An electric screwdriver rides on a small upright slide. The slide has half a collar; we need the other half, which holds the driver from the front. 200 a year.

Heights and distances are from the driver's axis and its lower reference plane.
- The driver's shell is plastic, 28 mm in diameter and straight from 3 to 34 mm high.
- The slide's half collar is 42 mm wide, runs from 13 to 33 mm high and ends 0.5 mm behind the axis.
- It has M3 threads, 7 mm deep, at 17.5 mm either side, at heights 18 and 28.

The driver reacts with up to 1.6 N m when its clutch trips, and pushes back with 50 N. It must neither turn nor creep upward, and staff should be able to change it with one key.

Grip on a plastic shell should come from area rather than force, so the clamp follows the slide's half over its full 20 mm height with a 28 mm bore.

The 1.6 N m is 114 N at the shell, and with the 50 N thrust makes 125 N in all. At a friction of 0.15 on both halves, four screws need only about 105 N each. M3 is ample and can be tightened gently.

The clamp ends 0.5 mm before the axis. The 1 mm gap between the halves lets the screws close on the shell before metal meets metal.

It is 42 mm wide, with 1.8 mm of wall on either side of each screw hole and 5 mm of metal in front of the driver. Straight through holes and one round bore suit milling from a 6061-T6 block in two set-ups.

The model, in CadQuery:

```python
"""Driver clamp."""

import cadquery as cq


def grid(xs, ys):
    return [(x, y) for x in xs for y in ys]


CLEARANCE = {3: 3.4, 4: 4.5, 5: 5.5, 6: 6.6}
DRIVER_D, COLLAR_W, COLLAR_ZS, COLLAR_GAP, COLLAR_FRONT = 28, 42, (13, 33), 1, -19
COLLAR_SCREWS = grid((-17.5, 17.5), (18, 28))

height = COLLAR_ZS[1] - COLLAR_ZS[0]

cap = (
    cq.Workplane("XY", origin=(0, COLLAR_FRONT, COLLAR_ZS[0]))
    .box(COLLAR_W, -COLLAR_GAP / 2 - COLLAR_FRONT, height, centered=(True, False, False))
    .copyWorkplane(cq.Workplane("XY", origin=(0, 0, COLLAR_ZS[0])))
    .circle(DRIVER_D / 2)
    .cutBlind(height)
    .copyWorkplane(cq.Workplane("XZ", origin=(0, COLLAR_FRONT, 0)))
    .pushPoints(COLLAR_SCREWS)
    .circle(CLEARANCE[3] / 2)
    .cutBlind(COLLAR_FRONT)
)

result = cap
```
